Two of these, on opposite sides, pull a pump's stack of nested sheet chambers together. Radii count from the pump's axis, heights from the end of the bolt's shoulder.

- **Bottom:** a shoulder screw stands at radius 61 mm, with an 8 mm shoulder and an M6 thread pointing up. The shoulder's end tightens against the part. A square M6 weld nut, 10 mm wide and 5 mm high, goes on the far side. Fixed cheeks stand 21.5 mm apart here.
- **Top:** a slot 21 mm wide and 7 mm high in a 1 mm wall, at radius 67 to 68 mm. Its lower edge, at 298 mm, takes the pull.
- **Between:** the chambers' rims reach radius 70.05 mm. Water flows down outside them, within a wall at radius 79 mm.
- **Pull:** 0.65 kN from disc springs, or about 0.94 kN if the stack is 0.6 mm too long.
- 12,000 a year, in water to 90 °C.

The pull starts at radius 61 mm, has to pass outside rims at 70.05 mm, and ends in a slot. That makes a C: a foot, a straight back and a hook, bent from one 20 × 3 mm strip. Stainless 304 bends well, takes the welded nut and stands the water.

- **Back:** its inner face is at radius 70.3 mm, 0.25 mm clear of the rims. Being only 3 mm thick, it leaves the water its way down.
- **Thickness:** the bolt pulls 10.8 mm off the back's middle. At 0.65 kN that bends it with 650 × 10.8/(20 × 3²/6) = 234 MPa, and at 0.94 kN with 338 MPa. The steel may yield there and the bend open a little, until the springs have eased.
- **Hook:** it reaches 8 mm past the slotted wall, so it cannot slip out.
- **Hole:** 6.4 mm passes the thread and stops the 8 mm shoulder. It lies 3 mm from the bend, which would distort it, so it is drilled after bending.

The part in FreeCAD (millimetres):

```python
"""Strap. Hooked into the slot at the top and held by the shoulder screw at the bottom, it draws the stack together. The origin is on the bolt's axis, under the foot."""

import FreeCAD as App
import Part
from FreeCAD import Vector

STAGES, STAGE_PITCH, STACK_Z = 6, 44, 146
DIFFUSER_Z = STACK_Z + STAGES * STAGE_PITCH
STRAP_W, STRAP_T, STRAP_X, STRAP_Z, STRAP_HOLE = 20, 3, 70.3, 119, 6.4
STRAP_SLOT_Z = 7
STRAP_BOLT_X = 61
STRAP_LIP = 8
STRAP_HOOK_L = 13


def bends(shape, x):
    """The edges across the strap's width at x."""
    return [e for e in shape.Edges if abs(e.CenterOfMass.y) < 1e-6 and abs(e.CenterOfMass.x - x) < 1e-6]


# The middle line of the sheet, up the back and along the hook
STRAP_BACK, STRAP_HOOK_Z = STRAP_X - STRAP_BOLT_X + STRAP_T / 2, DIFFUSER_Z + STRAP_SLOT_Z - STRAP_Z + STRAP_T / 2

inside, outside = STRAP_BACK - STRAP_T / 2, STRAP_BACK + STRAP_T / 2
under, top = STRAP_HOOK_Z - STRAP_T / 2, STRAP_HOOK_Z + STRAP_T / 2
hook_end = STRAP_BACK - STRAP_HOOK_L

corners = [
    (-STRAP_LIP, 0), (outside, 0), (outside, top), (hook_end, top),
    (hook_end, under), (inside, under), (inside, STRAP_T), (-STRAP_LIP, STRAP_T),
]
points = [Vector(x, -STRAP_W / 2, z) for x, z in corners]
strap = Part.Face(Part.makePolygon(points + points[:1])).extrude(Vector(0, STRAP_W, 0))
strap = strap.makeFillet(STRAP_T, bends(strap, inside))
strap = strap.makeFillet(2 * STRAP_T, bends(strap, outside))
strap = strap.cut(Part.makeCylinder(STRAP_HOLE / 2, STRAP_T))

result = strap
Part.show(result)
```
